Turning a dial on a mower's lid must raise the cutter head by 40 mm in 288°. Design the piece between dial and head. Datum: the dial's axis, heights above ground; mm.

- Head: hangs on a steel pin of Ø5 that points inwards to radius 30.3. At the lowest cut its centre is at z 123 and the head stands on its own stop. The head must stay free to rise off your piece.
- Lid, with your piece in it, is lifted straight off at the lowest cut.
- Inside you: the motor, radius 24, top at z 159 when raised. Outside: the head's cable, from radius 36, and its cup, radius 42.
- Lid bore: Ø20.5 with a 20 × 2 O-ring; its underside is at z 174.
- Dial: sits at z 186 on a keyed spigot up to z 194, held by a Ø3.9 screw from above.
- A spring, Ø43.4 outside, pushes up on you from the motor at z 171.3.

At the top the pin bears with 25 N. Damp, no regular greasing. 20,000 a year.

A steel pin slides on this part with no regular grease, so it is acetal, injection moulded.

It is a bell over the motor. The bore is at least 52 mm, which clears the 48 mm motor at every height, and the wall is 2.4 mm. Round the outside winds one ramp out to radius 35, so the pin bears on at least 3.5 mm of it. At 32 mm radius it climbs at 14°, and turning against 25 N takes 25 × 0.032 × tan(14° + 9°) = 0.34 N m.

The ramp only carries from below, so the head can rise. It starts 6° after the lowest position and ends 14° past the highest. In the gap the pin touches nothing, and the lid lifts off with cam and dial in place. The ramp's nose dips to slip under the pin. As the ramp faces up only, a straight pull frees the part.

Above, a 20 mm stem with a bevelled lead-in enters the O-ring. A spigot with one flat drives the dial, and a ring under the roof centres the spring.

The model, in build123d:

```python
"""Height cam."""

import math
from build123d import *

CUT_TRAVEL = 40
DIAL_TURN = 288
DRAFT = 0.6
PILOT_R = 1.6
DIAL_SEAT_Z = 186
MOTOR_Z = 53
MOTOR_L = 62
PIN_Z, PIN_R = 123, 2.5
CAM_R, RAMP_R, CAM_Z, CAM_TOP, CAM_WALL = 29.5, 35, 114, 173.7, 2.4
RAMP_START, RAMP_RUN_OUT = 6, 14  # degrees; at the lowest cut the pin stands in the ramp's gap, so the lid goes on and off with cam and dial fitted
CAM_RISE = CUT_TRAVEL / DIAL_TURN  # mm per degree
STEM_R, SPIGOT_R, SPIGOT_FLAT, SPIGOT_TOP = 10, 5.3, 4, 194
LIFT_SPRING = dict(wire=1.6, outer=43.4, active_coils=3, free_length=74, fitted_length=round(CAM_TOP - CAM_WALL - MOTOR_Z - MOTOR_L, 1))  # presses the head down against the drag of the seal round its cup


def tan(degrees):
    return math.tan(math.radians(degrees))


def profile(*points):
    """A half section (radius, z), to be revolved about z."""
    return Face(Wire.make_polygon([(r, 0, z) for r, z in points]))


def peg(radius, z0, z1, draft=DRAFT):
    """A boss or a cored hole: radius at z0, narrowing towards z1."""
    return Solid.revolve(profile((0, z0), (radius, z0), (radius - abs(z1 - z0) * tan(draft), z1), (0, z1)), 360, Axis.Z)


def pilot(radius, z0, z1):
    """The cored hole for a thread-forming screw, with a lead-in at z0."""
    lead = math.copysign(0.5, z1 - z0)
    return Solid.revolve(profile((0, z0), (radius + 0.5, z0), (radius, z0 + lead), (radius - abs(z1 - z0) * tan(DRAFT), z1), (0, z1)), 360, Axis.Z)


def flatted(radius, flats, z0, z1, draft=0.0):
    """A round with flats at the given x."""
    body = peg(radius, z0, z1, draft)
    lean = abs(z1 - z0) * tan(draft)
    return body.cut(*(Solid.extrude(Face(Wire.make_polygon([(x, -20, z0), (x - math.copysign(lean, x), -20, z1), (4 * x, -20, z1), (4 * x, -20, z0)])), (0, 40, 0)) for x in flats))


def ramp(wall):
    """The helical ledge of the height cam; with wall, the room under it."""
    slope = math.degrees(CAM_RISE) / (CAM_R + 0.8)
    level = PIN_Z - PIN_R * math.hypot(1, slope) - wall * 1.05
    first, last, sections = RAMP_START + 2 * wall, DIAL_TURN + RAMP_RUN_OUT - 2 * wall, []
    for k in range(25):
        angle = first + (last - first) * k / 24
        top, foot = level + CAM_RISE * (angle - RAMP_START * (k == 0)), CAM_Z - 3 - wall  # its nose dips, to slip under the pin
        flare = (top - foot) * tan(1.2) * (1 - k / 12)
        radius = lambda z: RAMP_R - wall - (z - CAM_Z) * tan(0.8)
        sections.append(Rot(0, 0, -90 - angle) * Wire.make_polygon([(CAM_R - 5, flare, foot), (radius(foot), flare, foot), (radius(top), 0, top), (CAM_R - 5, 0, top)]))
    return Solid.make_loft(sections)


foot = CAM_R + (PIN_Z - CAM_Z) * tan(1)
shoulder, ceiling, seat = DIAL_SEAT_Z - 0.3, CAM_TOP - CAM_WALL, LIFT_SPRING["outer"] / 2 + 0.4
with BuildPart() as cam:
    add([peg(foot, CAM_Z, CAM_TOP, 1), ramp(0)])
    add([peg(STEM_R + 0.08, CAM_TOP, shoulder), flatted(SPIGOT_R, [SPIGOT_FLAT], shoulder, SPIGOT_TOP, DRAFT)])
    revolve(profile((STEM_R - 0.7, shoulder), (STEM_R + 0.3, shoulder - 1.6), (STEM_R + 0.3, shoulder)), Axis.Z, mode=Mode.SUBTRACT)  # lead-in for the O-ring
    add(peg(foot - CAM_WALL, CAM_Z, ceiling, 1), mode=Mode.SUBTRACT)
    add(ramp(CAM_WALL), mode=Mode.SUBTRACT)
    add(peg(RAMP_R + 5, CAM_Z, CAM_Z - 10, 0), mode=Mode.SUBTRACT)
    revolve(profile((seat, ceiling + 1), (seat + 0.3, ceiling - 3), (seat + 1.5, ceiling - 3), (seat + 1.7, ceiling + 1)), Axis.Z)  # centres the lift spring
    add([peg(STEM_R - CAM_WALL, ceiling, shoulder - CAM_WALL).cut(peg(3.6, shoulder, shoulder - 5.2)), pilot(PILOT_R, SPIGOT_TOP, SPIGOT_TOP - 11.3)], mode=Mode.SUBTRACT)

result = cam.part
```
